- Job: the rigid forearm-to-hand frame of an unpowered left-hand orthosis. It splints the wrist and anchors five springs.
- Datum: on the frame's rear face, mid-width, 32 mm below the top of the forearm; x to the fingers, y to the little finger, z out of the back of the hand.
- Forearm 70 mm wide, under 8 mm of foam.
- Finger plate: seat starts at x 80, z 54 and rises 13°; bonded within 49 × 23 mm, with two 5.8 mm pegs 8.5 and 19.5 mm along it, 9.5 mm deep.
- Spring hooks, oval stems 5.2 × 6.2 mm, 8 mm deep: four at x 6.2, y ±6 and ±18, z 57; one facing sideways at x 6.2, y −57.5, z 13.
- Thumb cord, 0.5 mm, guided at x 86, y −102, z 13.
- Two 20 mm tape straps: wrist at x 18, palm 38 mm along the seat.
- Loads: 6 N m at the wrist bend, 25 N from the thumb cord, 11 N per hook, about 100 N of hold-down from the wrist strap.
- 50 a year, each scaled to its wearer, indoors.

Each base differs in scale, so it is printed, in solid PLA, standing on the cuff's rear face. Beam and rod then bend across their layers, where I allow 25 MPa.

- **Beam:** 26 × 10 mm has a modulus of 433 mm³, so 6 N m gives 14 MPa.
- **Thumb rod:** it tapers from 10 to 9 mm, with a flared root. At 25 N it sees about 17 MPa. It leans 42.5° from the build direction and needs no support.
- **Cuff:** 88 mm inside takes the forearm and two layers of foam. The bore sits 4 mm low, which thickens the wall from 6 mm in the legs to 10 mm at the crown, where the strap's pull bends it most.
- **Straps:** the wrist slots are 22 × 3.5 mm, over bars rounded to 2 mm. The palm slot's front end is a gable, as it prints as a roof.
- **Hook sockets:** oval, so the hooks can't turn, with 0.4 mm of play for glue.
- **Cord eye:** 3.5 mm, with mouths of 1.5 mm radius to spare the cord.

CAD program (CadQuery, mm):

```python
"""Base."""

import math
import cadquery as cq

CUFF_R = 50
CUFF_WALL = 6  # in the legs
CUFF_BORE_R = CUFF_R - CUFF_WALL
CUFF_BORE_DROP = 4  # below the cuff's axis: the wall thickens toward the crown, where the strap's pull on the legs bends it most
CUFF_LENGTH = 33
CUFF_LEG = 21
CUFF_BEVEL = 2.5
CUFF_EDGE_R = 1
BAR_R = 2  # on the legs' ends and the slots' mouths, where the strap turns round its bars
STRAP_X = 18
STRAP_BAR = 8.5
STRAP_SLOT = (22, 3.5)  # for 20 mm hook-and-loop tape
STRAP_SLOT_R = (1, 2)  # its corners at the bar and above
BEAM_WIDTH = 26
BEAM_THICK = 10
BEAM_TOP = CUFF_BORE_R + BEAM_THICK
BEAM_EDGE_R = 1.5
KNEE_X = 80
KNEE_R = 30
WRIST_ANGLE = 13
NOSE_LENGTH = 53
NOSE_R = 4
PALM_SLOT = (21, 4.4)  # for 20 mm hook-and-loop tape, which lies aslant in it
PALM_SLOT_AT = (38, -5.1)
SLOT_R = 0.8
PLATFORM_WIDTH = 47
PLATFORM_TOP = 57
PLATFORM_LENGTH = 9
PLATFORM_BEVEL = 2
PLATFORM_FLARE = (20, 17.5)
PLATFORM_RUNOUT = 44
BLEND_R = 3  # where platform and thumb boss meet the cuff
BOSS_SIZE = (11.5, 10.5)
BOSS_FLARE, BOSS_CORNER_R = 3, 2.5
BOSS_FACE = 57.5
THUMB_Z = 13
ROD_ROOT = (22, -43)
ROD_ANGLE = 42.5
ROD_LENGTH = 92
ROD_D = (10, 9)
ROD_FLARE = (12, 22)  # across its root, and how far along the flare runs out
ROD_BLEND_R = 2  # into the cuff
ROD_TIP_R = 1.5
ROD_EYE = 5  # behind the tip
ROD_EYE_R = 1.5  # at both mouths: three cord diameters
GUIDE_D = 3.5
EDGE = 0.4
HOOK_X = 6.2
HOOK_PITCH = 12
HOOK_SECTION = (5.2, 6.2)
HOOK_OVAL = 7.2  # across the oval that the two flats are cut from
HOOK_SHANK = 8
HOOK_PLAY = 0.4  # in its printed socket, filled with glue
PEG_X = (8.5, 19.5)
PEG_HOLE = 6
WRIST = math.radians(WRIST_ANGLE)
PLATE = cq.Plane(origin=(KNEE_X, 0, BEAM_TOP), xDir=(math.cos(WRIST), 0, math.sin(WRIST)), normal=(-math.sin(WRIST), 0, math.cos(WRIST)))
UNDER_KNEE = (KNEE_X + BEAM_THICK * math.tan(WRIST / 2), CUFF_BORE_R)
ROD = cq.Plane(origin=(*ROD_ROOT, THUMB_Z), xDir=(0, 0, 1), normal=(math.cos(math.radians(ROD_ANGLE)), -math.sin(math.radians(ROD_ANGLE)), 0))
# the sockets' mouths, facing into the part
HOOK_SEATS = [
    *(cq.Plane(origin=(HOOK_X, k * HOOK_PITCH, PLATFORM_TOP), xDir=(1, 0, 0), normal=(0, 0, -1)) for k in (-1.5, -0.5, 0.5, 1.5)),
    cq.Plane(origin=(HOOK_X, -BOSS_FACE, THUMB_Z), xDir=(1, 0, 0), normal=(0, 1, 0)),
]


def on_nose(x, z):
    """A point of the beam's raised nose, in the base's side view."""
    point = PLATE.toWorldCoords((x, 0, z))
    return point.x, point.z


def hook_socket(mouth):
    """An oval with two flats, as deep as the hook's shank."""
    oval = (
        cq.Workplane(mouth)
        .ellipse((HOOK_SECTION[0] + HOOK_PLAY) / 2, (HOOK_OVAL + HOOK_PLAY) / 2)
        .extrude(HOOK_SHANK)
    )
    flats = cq.Workplane(mouth).rect(2 * HOOK_OVAL, HOOK_SECTION[1] + HOOK_PLAY).extrude(HOOK_SHANK)
    return oval.intersect(flats)


def beam():
    """The hook platform, which narrows and falls into the beam, and the beam's raised nose."""
    sunk, half = CUFF_BORE_R - CUFF_WALL, PLATFORM_WIDTH / 2
    side = (
        cq.Workplane("XZ", origin=(0, PLATFORM_WIDTH, 0))
        .polyline([
            (PLATFORM_RUNOUT, BEAM_TOP), (KNEE_X, BEAM_TOP), on_nose(NOSE_LENGTH, 0), on_nose(NOSE_LENGTH, -BEAM_THICK), UNDER_KNEE, (CUFF_LENGTH, CUFF_BORE_R),
            (CUFF_LENGTH, sunk), (0, sunk), (0, PLATFORM_TOP - PLATFORM_BEVEL), (PLATFORM_BEVEL, PLATFORM_TOP), (PLATFORM_LENGTH, PLATFORM_TOP),
        ])
        .spline([(PLATFORM_RUNOUT, BEAM_TOP)], tangents=[(0.3, 0), (1.3, 0)], scale=False, includeCurrent=True)
        .close()
        .extrude(2 * PLATFORM_WIDTH)
        .faces(">X").edges("|Y").fillet(NOSE_R)
        .edges(cq.selectors.NearestToPointSelector((UNDER_KNEE[0], 0, UNDER_KNEE[1]))).fillet(KNEE_R)
    )
    plan = (
        cq.Workplane("XY")
        .polyline([(0, 0), (0, half - PLATFORM_BEVEL), (PLATFORM_BEVEL, half), (HOOK_X, half)])
        .spline([PLATFORM_FLARE, (PLATFORM_RUNOUT, BEAM_WIDTH / 2)], tangents=[(1, 0), (1, 0)], includeCurrent=True)
        .lineTo(2 * KNEE_X, BEAM_WIDTH / 2)
        .lineTo(2 * KNEE_X, 0)
        .close()
        .extrude(2 * CUFF_R)
        .mirror("XZ", union=True)
    )
    return (
        side.intersect(plan)
        .faces().filter(lambda face: face.normalAt().z > 0.9)
        .edges().filter(lambda edge: abs(edge.Center().y) > BEAM_WIDTH / 4 and abs(edge.tangentAt(0.5).x) > 0.5)
        .fillet(BEAM_EDGE_R)
    )


def boss_section(flare):
    width, height = BOSS_SIZE[0] + flare, BOSS_SIZE[1] + 2 * flare
    return (
        cq.Sketch()
        .push([(width / 2, 0)]).rect(width, height).reset()
        .vertices("<X").chamfer(PLATFORM_BEVEL).reset()
        .vertices(">X").fillet(BOSS_CORNER_R).reset()
    )


def thumb_boss():
    """The thumb hook's seat, flaring into the cuff's side."""
    return (
        cq.Workplane("XZ", origin=(0, 0, THUMB_Z))
        .placeSketch(
            boss_section(0).moved(cq.Location((0, 0, BOSS_FACE))),
            boss_section(BOSS_FLARE).moved(cq.Location((0, 0, CUFF_BORE_R - CUFF_WALL))),
        )
        .loft(ruled=True)
        .faces("<Y").edges().chamfer(2 * EDGE)
    )


def is_seam(edge):
    """Whether platform or thumb boss meets the cuff's round at this edge."""
    middle = edge.positionAt(0.5)
    return middle.z > EDGE and abs(math.hypot(middle.y, middle.z) - CUFF_R) < 0.02 and edge.BoundingBox().xlen > 0.1


def is_rod_root(edge):
    """Whether the thumb rod's flare meets the cuff at this edge."""
    middle = ROD.toLocalCoords(edge.positionAt(0.5))
    return math.hypot(middle.x, middle.y) < ROD_FLARE[0] / 2 and 0 < middle.z < 0.6 * ROD_FLARE[1]


def is_mouth(edge, mouth):
    """Whether an edge belongs to the hook socket's mouth."""
    center = mouth.toLocalCoords(edge.Center())
    return abs(center.z) < 0.01 and abs(center.x) < HOOK_SECTION[0] / 2 and abs(center.y) < HOOK_OVAL / 2


# cuff, beam and thumb boss
base = (
    cq.Workplane("YZ")
    .moveTo(-CUFF_R, 0)
    .threePointArc((0, CUFF_R), (CUFF_R, 0))
    .lineTo(CUFF_R, -CUFF_LEG)
    .lineTo(-CUFF_R, -CUFF_LEG)
    .close()
    .extrude(CUFF_LENGTH)
    .faces("<X").edges().chamfer(CUFF_BEVEL)
    .faces(">X").edges().fillet(CUFF_EDGE_R)
    .union(beam())
    .union(thumb_boss())
)
base = base.edges().filter(is_seam).fillet(BLEND_R)
# the blend ends at the beam's underside, which stays flat for its pad
base = base.cut(
    cq.Workplane("XY", origin=(CUFF_LENGTH, 0, CUFF_BORE_R - 2 * BLEND_R))
    .box(2 * BLEND_R, PLATFORM_WIDTH, 2 * BLEND_R, centered=(False, True, False))
)

# thumb rod with the cord's eye
rod = (
    cq.Workplane(cq.Plane(ROD.origin, ROD.xDir, ROD.yDir * -1))
    .moveTo(-ROD_D[1] / 2, ROD_LENGTH)
    .lineTo(-ROD_D[0] / 2, ROD_FLARE[1])
    .tangentArcPoint((-ROD_FLARE[0] / 2, 0), relative=False)
    .lineTo(0, 0)
    .lineTo(0, ROD_LENGTH)
    .close()
    .revolve(360, (0, 0, 0), (0, 1, 0))
)
base = base.union(rod)
base = base.edges().filter(is_rod_root).fillet(ROD_BLEND_R)
tip = ROD.toWorldCoords((0, 0, ROD_LENGTH)).toTuple()
base = base.edges(cq.selectors.NearestToPointSelector(tip)).fillet(ROD_TIP_R)
eye_r, eye_end = GUIDE_D / 2, (ROD_D[1] + EDGE) / 2
eye = (
    cq.Workplane(cq.Plane(ROD.toWorldCoords((0, 0, ROD_LENGTH - ROD_EYE)), ROD.xDir, ROD.zDir))
    .moveTo(0, -ROD_D[0])
    .lineTo(eye_r + ROD_EYE_R, -ROD_D[0])
    .lineTo(eye_r + ROD_EYE_R, -eye_end)
    .radiusArc((eye_r, ROD_EYE_R - eye_end), ROD_EYE_R)
    .lineTo(eye_r, eye_end - ROD_EYE_R)
    .radiusArc((eye_r + ROD_EYE_R, eye_end), ROD_EYE_R)
    .lineTo(eye_r + ROD_EYE_R, ROD_D[0])
    .lineTo(0, ROD_D[0])
    .close()
    .revolve(360, (0, 0, 0), (0, 1, 0))
)
base = base.cut(eye)

# room for the forearm, and the legs' rounded ends
room = (
    cq.Workplane("YZ")
    .moveTo(-CUFF_BORE_R, -CUFF_BORE_DROP)
    .threePointArc((0, CUFF_BORE_R - CUFF_BORE_DROP), (CUFF_BORE_R, -CUFF_BORE_DROP))
    .lineTo(CUFF_BORE_R, BAR_R - CUFF_LEG)
    .tangentArcPoint((BAR_R, -BAR_R))
    .lineTo(CUFF_R - BAR_R, -CUFF_LEG)
    .tangentArcPoint((BAR_R, BAR_R))
    .lineTo(CUFF_R, STRAP_BAR / 2 - CUFF_LEG)
    .lineTo(CUFF_R + CUFF_WALL, STRAP_BAR / 2 - CUFF_LEG)
    .lineTo(CUFF_R + CUFF_WALL, -2 * CUFF_LEG)
    .lineTo(-CUFF_R - CUFF_WALL, -2 * CUFF_LEG)
    .lineTo(-CUFF_R - CUFF_WALL, STRAP_BAR / 2 - CUFF_LEG)
    .lineTo(-CUFF_R, STRAP_BAR / 2 - CUFF_LEG)
    .lineTo(-CUFF_R, BAR_R - CUFF_LEG)
    .tangentArcPoint((BAR_R, -BAR_R))
    .lineTo(-CUFF_BORE_R - BAR_R, -CUFF_LEG)
    .tangentArcPoint((BAR_R, BAR_R))
    .close()
    .extrude(CUFF_LENGTH)
)
base = base.cut(room)

# strap slots
opening = (
    cq.Sketch()
    .rect(*STRAP_SLOT)
    .vertices("<Y").fillet(STRAP_SLOT_R[0]).reset()
    .vertices(">Y").fillet(STRAP_SLOT_R[1]).reset()
)
strap_z = STRAP_BAR - CUFF_LEG
base = base.cut(
    cq.Workplane("XZ", origin=(STRAP_X, CUFF_R, strap_z + STRAP_SLOT[1] / 2))
    .placeSketch(opening)
    .extrude(2 * CUFF_R)
)
around_slots = cq.selectors.BoxSelector(
    (STRAP_X - STRAP_SLOT[0] / 2 - EDGE, -CUFF_R - EDGE, strap_z - EDGE),
    (STRAP_X + STRAP_SLOT[0] / 2 + EDGE, CUFF_R + EDGE, strap_z + STRAP_SLOT[1] + EDGE),
)
base = base.edges(around_slots).filter(lambda edge: edge.BoundingBox().ylen < EDGE).fillet(BAR_R)

half_length, half_height = PALM_SLOT[0] / 2, PALM_SLOT[1] / 2
palm_slot = (
    cq.Workplane(cq.Plane(PLATE.toWorldCoords((PALM_SLOT_AT[0], BEAM_WIDTH, PALM_SLOT_AT[1])), PLATE.xDir, PLATE.yDir * -1))
    .moveTo(half_length + half_height, 0)  # a gable at its front end, which prints without support
    .lineTo(half_length, half_height)
    .lineTo(SLOT_R - half_length, half_height)
    .tangentArcPoint((-SLOT_R, -SLOT_R))
    .lineTo(-half_length, SLOT_R - half_height)
    .tangentArcPoint((SLOT_R, -SLOT_R))
    .lineTo(half_length, -half_height)
    .close()
    .extrude(2 * BEAM_WIDTH)
)
base = base.cut(palm_slot)

# oval sockets keep the hooks from turning
for seat in HOOK_SEATS:
    base = base.cut(hook_socket(seat))
    base = base.edges().filter(lambda edge: is_mouth(edge, seat)).chamfer(0.75 * EDGE)

# peg holes
base = (
    base.copyWorkplane(cq.Workplane(PLATE))
    .pushPoints([(x, 0) for x in PEG_X])
    .cskHole(PEG_HOLE, PEG_HOLE + 2 * EDGE, 90, depth=2 * BEAM_THICK)
)

result = base
```
